- Loose half of a clamp that locks a sliding tube. The same part must serve left and right.
- Datum: the tube's centre, at mid-length of the clamp; x along the tube, y up, z toward this jaw.
- Tube: 12 (z) x 23 (y) mm, corner radius 5. It overlaps the clamp by 56 mm, or by only 37 at full reach. Tape 0.25 mm thick lines the seat; play is 0.03 a side in z.
- Fixed jaw opposite: 56 long, its face at z = -2.6, but at 2.1 below y = -12.1, with M3 threads at x = ±24, y = -15.3.
- An M4 draw screw at y = 18, at x = 9 on one side of the product and -9 on the other, pulls with 1,000 N. Its 16 mm seat bears on this jaw's back.
- A 3 mm pin from the fixed jaw passes at x = 0, y = 13.6.
- A cover lies at z = 10.4.
- A cross beam lies under the clamp, its top at y = -18.5.
- Sweat and damp. 2,000 a year.

Everything that matters here is in the cross-section, so I extrude it in 6061-T6, saw it to 56 mm, drill it and anodise it against the sweat.

The two lower screws set the jaw's bottom edge to the tube, and the draw screw pulls the ear above. Balanced about the tube's centre, the screws add 1,000 x 18 / 15.3 = 1,180 N, so the tube feels about 2,200 N, shared by its two edges.

The wall behind the tube bends most. The pull acts 11.5 mm above the end of the tube's flat. With only 37 mm of tube in the clamp, a 3.3 mm wall sees 11,500 / (37 x 3.3² / 6) = about 170 MPa, which 6061-T6 bears. The back then lies at z = 9.6, clear of the cover.

The ear is 7 mm thick. The face starts at z = 2.6, leaving a 5.2 mm slit above the tube and 0.5 mm at the foot. Draw-screw holes at both x = 9 and x = -9 let one part serve either side.

The model, in OpenSCAD:

```openscad
// Clamp jaw. Two screws set its lower edge to the arm, which is the sliding tube; the draw screw pulls its ear, and it presses both edges of the arm with twice that force

$fn = 96;

ARM_DEEP = 12;
ARM_HIGH = 23;
ARM_CORNER = 5;
CLAMP_AT = 57;
CLAMP_LONG = 56;
LEVER_AT = 66;
LINER_T = 0.25;
CLAMP_PLAY = [0.03, 0.12];  // play on the arm's flats, and above and below it
CLAMP_REAR = 9.6;
CLAMP_FOOT = -18.5;
CLAMP_TOP = 22.5;
CLAMP_SLIT = 5.2;
FOOT_TOP = -12.1;
JAW_SPOT = 7.9;
JAW_SCREW_X = 24;
STOP_D = 3;
STOP_UP = 13.6;
STUD_UP = 18;  // the draw screw's height

// A closed outline through [x, y, radius], counter-clockwise
function outline(points) = [
    for (i = [0 : len(points) - 1])
        let (
            n = len(points),
            a = points[(i + n - 1) % n],
            b = points[i],
            c = points[(i + 1) % n],
            come = [b.x - a.x, b.y - a.y] / norm([b.x - a.x, b.y - a.y]),
            go = [c.x - b.x, c.y - b.y],
            heading = atan2(come.y, come.x),
            turn = atan2(cross(come, go), come * go),
            r = b[2] * sign(turn),
            start = [b.x, b.y] - come * b[2] * tan(abs(turn) / 2),
            centre = start + r * [-come.y, come.x],
            steps = ceil($fn * abs(turn) / 360)
        )
        for (k = [0 : steps])
            let (angle = heading + turn * k / steps)
            centre + r * [sin(angle), -cos(angle)]
];

module clamp_bore(liner) {
    offset(r = ARM_CORNER + liner)
        square([
            ARM_DEEP + 2 * CLAMP_PLAY[0] - 2 * ARM_CORNER,
            ARM_HIGH + 2 * CLAMP_PLAY[1] - 2 * ARM_CORNER
        ], center = true);
}

// drawn in (Z, Y)
module jaw_section() {
    difference() {
        polygon(outline([
            [CLAMP_SLIT / 2, CLAMP_FOOT + 0.2, 0.5],
            [JAW_SPOT, CLAMP_FOOT + 0.2, 0.5],
            [JAW_SPOT, FOOT_TOP + 0.6, 1],
            [CLAMP_REAR, FOOT_TOP + 3, 2],
            [CLAMP_REAR, CLAMP_TOP, 1.5],
            [CLAMP_SLIT / 2, CLAMP_TOP, 1]
        ]));
        clamp_bore(LINER_T);
    }
}

module holes(places, d) {
    for (p = places)
        translate(p)
            cylinder(d = d, h = 30, center = true);
}

STUD_HOLES = [for (way = [1, -1]) [way * (LEVER_AT - CLAMP_AT), STUD_UP]];  // one serves the right side and one the left
JAW_SCREWS = [for (way = [1, -1]) [way * JAW_SCREW_X, (CLAMP_FOOT + FOOT_TOP) / 2]];

module jaw() {
    difference() {
        rotate([0, -90, 0])
            linear_extrude(CLAMP_LONG, center = true)
                jaw_section();
        holes(STUD_HOLES, 4.5);
        holes(JAW_SCREWS, 3.4);
        holes([[0, STOP_UP]], STOP_D + 0.1);
    }
}

jaw();
```
